- Final stop of a swinging cradle: it meets a rubber damper if the axis overruns.
- Datum: the pivot axis and the outer face of the cradle's leg. The leg's front face is 90 mm from the axis and 80 mm wide.
- Damper: 28 mm across, fixed to the frame, centred 131.4 mm from the axis and 16.5 mm outboard of the leg. To meet it at the right angle, the striking faces must lie 8 mm to either side of the plane through the axis.
- The frame's arm is 33 mm outboard of the leg, and a dust ring on it, 222 mm across and centred on the axis, stands 2 mm proud toward the leg; the striker must swing past both.
- Balance plates beside it on the leg's front leave free the outer 34 mm of that face, 54 mm high.
- Load: 3 kN at the damper, square to the striking face, rarely.
- The leg is cast aluminium, 22 mm thick at its front.
- 12 a year.

The damper stands outboard of the leg, and I fix the striker to the leg's front, where the balance plates leave room. So the piece is a block that overhangs sideways and carries a nose: a base of 58 × 48 × 22 mm, and a nose 24 wide and 16 thick that reaches 146 mm from the axis. The base stays 6 mm clear of the arm and 4 mm clear of its dust ring.

At the nose's root, 112 mm from the axis, 3 kN act with a lever of 19.4 mm. That is 58 N m on 24 × 16² / 6 = 1,024 mm³, or about 60 MPa with the rounded edges, which C45 takes easily.

The overhang also twists the base. The load passes 40.5 mm beside the dowels, 122 N m in all. Two 8 mm dowels 30 mm apart take it, the worse one with about 5 kN, or 100 MPa in shear. Two sunk M8 screws hold the block down. At one a table it is milled from bar in two holdings.

The part in CadQuery (millimetres):

```python
"""Pitch striker. z = 0 is the leg's front face, 90 from the pivot axis, and z points away from the axis.
x = 0 lies 2 inboard of the leg's outer face, and x points inboard; the plane y = 0 goes through the axis."""

import cadquery as cq

CLEARANCE = {3: 3.4, 4: 4.5, 5: 5.5, 6: 6.6, 8: 9, 10: 11, 12: 13.5, 16: 18}
COUNTERBORE = {3: 6, 4: 8, 5: 10, 6: 11, 8: 14, 10: 18, 12: 22}
DOWEL_GRIP = 0.02  # off the hole that holds a dowel
DOWEL_D = 8  # the dowels

STRIKE_HALF = 8
STRIKER_T, STRIKER_AT, STRIKER_PIN_AT = 22, [(8, 14), (8, -14)], [(22, 15), (22, -15)]
STRIKER_NOSE_T = 56

nose = (
    cq.Workplane("XY", origin=(-17, 0, 0))
    .box(24, 2 * STRIKE_HALF, STRIKER_NOSE_T, centered=(True, True, False))
    .edges("|Z")
    .fillet(3)
)

result = (
    cq.Workplane("XY")
    .box(58, 48, STRIKER_T, centered=(True, True, False))
    .edges("|Z")
    .fillet(3)
    .faces(">Z")
    .workplane(origin=(0, 0, STRIKER_T))
    .pushPoints(STRIKER_AT)
    .cboreHole(CLEARANCE[8], COUNTERBORE[8], 9)
    .faces(">Z")
    .workplane(origin=(0, 0, STRIKER_T))
    .pushPoints(STRIKER_PIN_AT)
    .hole(DOWEL_D - DOWEL_GRIP)
    .union(nose)
)
```
